- Job: carries torque from a helical slot to a pin while the slot moves past it.
- Pin: 6.97 mm, hardened. It may lean 0.2° in its hole.
- Slot: 12.3 mm wide with hardened steel flanks. The slot wall spans radius 20.5 to 27 mm from the pulley's axis.
- Space along the pin: 5.2 mm, between a post and the pin's head.
- Load: 680 N on one flank, changing sides when the vehicle overruns.
- Travel: 27 mm along the slot at each full shift.
- Greased for life; −30 to 110 °C; 8,000 rpm about the pulley's axis.
- Quantity: 80,000 a year, four to a pulley.

The load sits on a small contact that moves back and forth, so the roller is 100Cr6, turned from bar, through hardened and ground on bore and outside.

At 12 mm outside it has 0.3 mm of play in the slot, so it touches one flank and rolls instead of scrubbing on both. The 7 mm bore runs with 0.03 mm of play on the pin and leaves a 2.5 mm wall. The width of 5 mm leaves about 0.1 mm free at each end.

A straight roller on a leaning pin would press with one edge. The outside is therefore crowned to a 150 mm radius. Near the edge the crown slopes by 2.3 / 150, or 0.9°. The pin's lean and the roller's own play add up to about 0.6°.

The part in OpenSCAD (millimetres):

```openscad
// Roller.

$fn = 96;

EDGE = 0.4;
PIN_HOLE_D = 7;
ROLLER_D = 12;
ROLLER_W = 5;
ROLLER_CROWN_R = 150;
ROLLER_EDGE = 0.2;
CROWN_STEPS = 8;

// Radius of the crowned running surface at height z.
function crown_x(z) =
    ROLLER_D / 2 - ROLLER_CROWN_R + sqrt(pow(ROLLER_CROWN_R, 2) - pow(z, 2));

bore_r = PIN_HOLE_D / 2;
half_w = ROLLER_W / 2;
crown_z = half_w - ROLLER_EDGE;
face_r = crown_x(half_w) - ROLLER_EDGE;

module roller() {
    crown = [
        for (i = [0 : CROWN_STEPS])
            let (z = crown_z * (2 * i / CROWN_STEPS - 1))
            [crown_x(z), z]
    ];

    rotate_extrude()
        polygon(concat(
            [[bore_r + EDGE, -half_w], [face_r, -half_w]],
            crown,
            [
                [face_r, half_w],
                [bore_r + EDGE, half_w],
                [bore_r, half_w - EDGE],
                [bore_r, -half_w + EDGE]
            ]
        ));
}

roller();
```
